Four small gearboxes in a floor robot, two for wheels and two for side brushes, use the same middle gear, so 400,000 are needed a year. It turns freely on a fixed 2 mm steel pin between thrust faces 8.5 mm apart; measured from the lower face, a module 0.5 nylon pinion with 12 teeth drives it from 4.1 to 8.4 mm at 15.5 mm centres, and it drives a module 0.6 output wheel whose teeth lie between 0.1 and 5.3 mm, with 46 teeth at 17.4 mm centres for a wheel or 38 at 15.0 for a brush. The wheel's output peaks at 0.6 N m and runs at 0.15, the gear turns at up to about 480 rpm, and it gets little or no grease.

The centre distances settle the teeth: 50 at module 0.5 on the driven side and 12 at module 0.6 on the driving side. At 0.6 N m the small teeth carry 0.6 / 0.0138 = 43 N. Over 5.2 mm of contact, with a form factor of 0.3, that is about 46 MPa at peak and a quarter of it in normal running. Acetal bears this and slides dry on a steel pin.

The pinion is 5.5 mm long, so it covers the whole output wheel and keeps the large gear 0.3 mm clear of it. The large gear carries far less force and is 2.8 mm wide. With only 12 teeth I shift the pinion's profile outward by 0.25 module, which thickens the tooth roots.

The bore is 2.2 mm right through. Both gears are injection moulded in one piece, with a pin gate on the pinion's end, away from the teeth. That end runs against the lower thrust face, and the gear is 8.3 mm long, so it has only 0.2 mm of end play; on a flat end a gate's stub can take up that much and bind the gear. So the gate sits in a dimple 1.2 mm across and 0.4 mm deep, centred 2.1 mm from the axis, between bore and tooth roots. It lies in line with a tooth, where the plastic outside it is thickest.

CAD program (FreeCAD, mm):

```python
"""Second gear, pinion down. The lower thrust face, from which the brief measures, lies at z = 1.7."""

import math
import FreeCAD as App
import Part
from FreeCAD import Vector

PLAY = 0.2
SHIFT = 0.25
ADDENDUM = 0.9
BACKLASH = 0.05
SECOND = (0.5, 12, 50)
WHEEL_STAGE = (0.6, 12, 46)
LAST_FACE, SECOND_FACE = 5.2, 2.8
PLANE_A = 1.8
PIN_D = 2
PLANE_B = PLANE_A + LAST_FACE + 0.3
GEAR_TOP = PLANE_B + SECOND_FACE
GATE_D, GATE_DEEP, GATE_R = 1.2, 0.4, 2.1  # dimple that sinks the gate's stub, and its distance from the axis


def sin(a):
    return math.sin(math.radians(a))


def cos(a):
    return math.cos(math.radians(a))


def tan(a):
    return math.tan(math.radians(a))


def polar(r, a):
    return Vector(r * cos(a), r * sin(a), 0)


def prism(outline, start, end):
    return outline.translated(Vector(0, 0, start)).extrude(Vector(0, 0, end - start))


def hole(d, mouth, end, lead):
    """Cored hole with a lead-in at the mouth."""
    r = d / 2
    bore = Part.makeCylinder(r, mouth - lead - end, Vector(0, 0, end))
    return bore.fuse(Part.makeCone(r, r + lead, lead, Vector(0, 0, mouth - lead)))


def teeth(stage, wheel):
    """Involute outline of a stage's pinion or wheel, with a tooth on +x."""
    module, count, shift = stage[0], stage[1 + wheel], -SHIFT if wheel else SHIFT
    pitch = module * count / 2
    base, tip, root = pitch * cos(20), pitch + module * (ADDENDUM + shift), pitch - module * (1.2 - shift)
    involute = lambda a: math.tan(a) - a
    thick = module * (math.pi / 2 + 2 * shift * tan(20)) - BACKLASH
    half = lambda r: math.degrees(thick / (2 * pitch) + involute(math.radians(20)) - involute(math.acos(min(base / r, 1))))
    radii = [max(base, root), (max(base, root) + tip) / 2, tip]
    edges = []
    for middle in (360 * k / count for k in range(count)):
        up, down = ([polar(r, middle + way * half(r)) for r in radii] for way in (-1, 1))
        feet = [polar(root, middle + a) for a in (-half(root), half(root), 360 / count - half(root))]
        if root < base:
            edges.append(Part.makeLine(feet[0], up[0]))
        edges += [Part.Arc(*up).toShape(), Part.makeLine(up[2], down[2]), Part.Arc(*down[::-1]).toShape()]
        if root < base:
            edges.append(Part.makeLine(down[0], feet[1]))
        edges.append(Part.makeLine(feet[1], feet[2]))
    return Part.Face(Part.Wire(edges))


gear = prism(teeth(SECOND, 1), PLANE_B, GEAR_TOP)
gear = gear.fuse(prism(teeth(WHEEL_STAGE, 0), PLANE_A, PLANE_B)).removeSplitter()
gear = gear.cut(hole(PIN_D + PLAY, GEAR_TOP, PLANE_A, 0.2))
dimple = Part.makeCylinder(GATE_D / 2, GATE_DEEP, Vector(GATE_R, 0, PLANE_A))
gear = gear.cut(dimple)  # in line with the tooth on +x

result = gear
Part.show(result)
```
